The fixed half of a telescoping rack rail is a beam that guides a sliding member 37.6 mm high and 11.6 mm deep. Positions run from the front post's back face and the rail's middle line. A shelf lies against the beam's inboard face, riveted at 51, 174, 294.5, 415 and 552.5 mm. Its holes on the middle line, 5 mm wide at 63 and 540.5 mm and 4 mm wide at 162, 282.5 and 403 mm, go on through the beam. A bracket's tongue, 35 mm high, lies inside up to 60 mm, with rivets at 42 and 54 mm, 10 mm above and below the middle; riveting tools need 11 mm of width. Ahead of 35 mm the bracket is up to 43 mm high. A stop rivet with a 7 mm head sits on the slider, 8.5 mm above the middle, and travels from 108 to 368 mm. A friction spring 7 mm wide is held under its head, reaches forward to 67 mm with the rail closed, and presses on the shelf through the beam's web. With the rail closed, the rear bracket fills the space behind 576 mm, and the tails of the front and rear latch levers swing as near as 34 and 561 mm. A sideways push bends the beam with 33 N·m. 20,000 are needed a year, for indoor use.

The slider needs guiding on four sides, and a lipped channel does that with one bent section. I make it from galvanised DX51D, 1.5 mm, in a progressive die. It is 41 mm high outside and 38 inside, which leaves the slider 0.2 mm a side; web and lips give the same play sideways. Even with the web slotted the section has about 272 mm³, so 33 N·m gives about 121 MPa.

It runs from 35 mm, just behind the bracket's wide neck, to 560 mm. The stop's head and the friction spring run in a slot 8 mm wide that starts at 63 mm and ends at 371.5 mm, so the slot's end is the pull-out stop. Four windows below the middle save about 33 g.

The rivets along the slider's path are countersunk from inside, so it passes over them. Near the bracket the lips are trimmed back to a gap of 31 mm for the riveting tools.

The part in OpenSCAD (millimetres):

```openscad
/*
Left outer channel.

x runs back from the front post, z up from the rail's middle line, and y outward from the shelf's inboard face,
so the channel's web begins at y = T.
*/

$fn = 96;
eps = 0.01;

SPAN = 595; // over the brackets' end walls, closed
TRAVEL = 260;
T = 1.5; // sheet of shelf, channels and levers
CORNER = 1; // punched corners
HOLES = [[63, 5], [162, 4], [282.5, 4], [403, 4], [540.5, 5]]; // place and diameter
RIVETS_X = [51, 174, 294.5, 415, 552.5];
RIVET_HOLE = 4.2;
SINK_D = 6;
RIVET_DIE = 11;
OUTER_H = 41;
OUTER_DEEP = 15;
LIP = 6;
OUTER_START = 35;
OUTER_END = SPAN - OUTER_START;
INNER_START = 60;
STOP_X = 108;
STOP_Z = 8.5;
STOP_HEAD = 7;
TRACK_START = 63;
TRACK_END = STOP_X + TRAVEL + STOP_HEAD / 2;
TRACK_W = 8;
// the windows lighten the web under the rivets
WINDOW_START = 72.5;
WINDOW_PITCH = 120;
WINDOW_L = 90;
WINDOWS = 4;
TONGUE_RIVET_Z = 10;
TONGUE_RIVETS = [for (x = [42, 54], side = [-1, 1]) [x, side * TONGUE_RIVET_Z]];
LIP_NOTCH = 2 * TONGUE_RIVET_Z + RIVET_DIE; // over these rivets the lips are cut back for the riveting tools

// Start, end and height of the stop's track above the rivets, and of the windows below them.
function web_slots() = concat(
    [[TRACK_START, TRACK_END, STOP_Z]],
    [for (k = [0 : WINDOWS - 1])
        let (x = WINDOW_START + k * WINDOW_PITCH) [x, x + WINDOW_L, -STOP_Z]]
);

module rounded_rect(size, r) {
    offset(r = r) offset(delta = -r) square(size, center = true);
}

// Punch for the sheet between y and y + T, from a profile drawn in x and z.
module punch(y) {
    translate([0, y + T + eps, 0])
        rotate([90, 0, 0])
            linear_extrude(T + 2 * eps) children();
}

// Countersunk at z = 0, running up through the sheet.
module sunk_hole() {
    rotate_extrude()
        polygon([
            [0, -eps],
            [SINK_D / 2 + eps, -eps],
            [RIVET_HOLE / 2, (SINK_D - RIVET_HOLE) / 2],
            [RIVET_HOLE / 2, T + eps],
            [0, T + eps]
        ]);
}

// bent sheet: a rounded tube, opened between the lips
module tube() {
    translate([OUTER_START, T + OUTER_DEEP / 2, 0])
        rotate([90, 0, 90])
            linear_extrude(OUTER_END - OUTER_START)
                difference() {
                    rounded_rect([OUTER_DEEP, OUTER_H], 2 * T);
                    rounded_rect([OUTER_DEEP - 2 * T, OUTER_H - 2 * T], T);
                }
}

module channel() {
    difference() {
        tube();

        punch(OUTER_DEEP) {
            translate([SPAN / 2, 0])
                square([SPAN, OUTER_H - 2 * LIP], center = true);
            rounded_rect([2 * INNER_START, LIP_NOTCH], CORNER);
        }

        punch(T) {
            for (h = concat(HOLES, [[RIVETS_X[0], RIVET_HOLE]]))
                translate([h[0], 0]) circle(d = h[1]);

            for (s = web_slots())
                hull()
                    for (x = [s[0] + TRACK_W / 2, s[1] - TRACK_W / 2])
                        translate([x, s[2]]) circle(d = TRACK_W);
        }

        for (p = TONGUE_RIVETS)
            translate([p[0], T, p[1]]) rotate([-90, 0, 0]) sunk_hole();

        // the inner member slides over these heads
        for (i = [1 : len(RIVETS_X) - 1])
            translate([RIVETS_X[i], 2 * T, 0]) rotate([90, 0, 0]) sunk_hole();
    }
}

channel();
```
